Two folding blades hang on each rotor hub of a survey drone, each on a 4 mm shoulder screw. The hub holds the lower end of these screws. Your piece holds the upper end, so that they don't stand as cantilevers.

From the shaft's axis, the shoulder screws are at 20 mm to each side, on one line. Their 7 mm heads sit on your piece. On the same line, two M3 screws at 6 mm to each side clamp it to the hub's middle block, which is 19 mm long and 13 mm wide. A 9 mm spring washer presses up against it round each shoulder.

Each blade pulls outward with up to 800 N, shared between hub and upper support. The whole turns at up to 4,700 rpm outdoors, so keep it light and balanced. 800 a year.

Half of a blade's pull, 400 N, comes to each end of this piece and runs straight along it. A flat strip in tension is the lightest answer. I cut it by laser from 3 mm 7075 sheet.

It is 13 mm wide, like the hub's block, with round ends about the shoulder screws, 53 mm overall. The section beside a shoulder hole is 9 x 3 mm, so 400 N makes 15 MPa. On the wall of the hole it makes 400 / (4 x 3) = 33 MPa. Both are low for this alloy.

A laser's edge is too rough for a close fit, so the holes are drilled in a jig and the two for the shoulders are reamed to 4 mm. If they were loose, the hub alone would carry the blades. The M3 holes have 3.2 mm, as the shoulders do the locating. The outline is the same on both sides of the shaft, which keeps it balanced.

The part in CadQuery (millimetres):

```python
"""Hub plate."""

import cadquery as cq

CLEAR_M3 = 3.2
HINGE_R = 20
HUB_W = 13
HUB_SCREW_R = 6
HUB_PLATE_T = 3
HINGE_D = 4

HUB_SCREWS = [(HUB_SCREW_R, 0), (-HUB_SCREW_R, 0)]
HINGES = [(HINGE_R, 0), (-HINGE_R, 0)]

plate = (
    cq.Workplane("XY")
    .slot2D(2 * HINGE_R + HUB_W, HUB_W)
    .extrude(HUB_PLATE_T)
    .faces(">Z")
    .workplane(origin=(0, 0, HUB_PLATE_T))
    .pushPoints(HUB_SCREWS)
    .hole(CLEAR_M3)
    .pushPoints(HINGES)
    .hole(HINGE_D)
)

result = plate
```
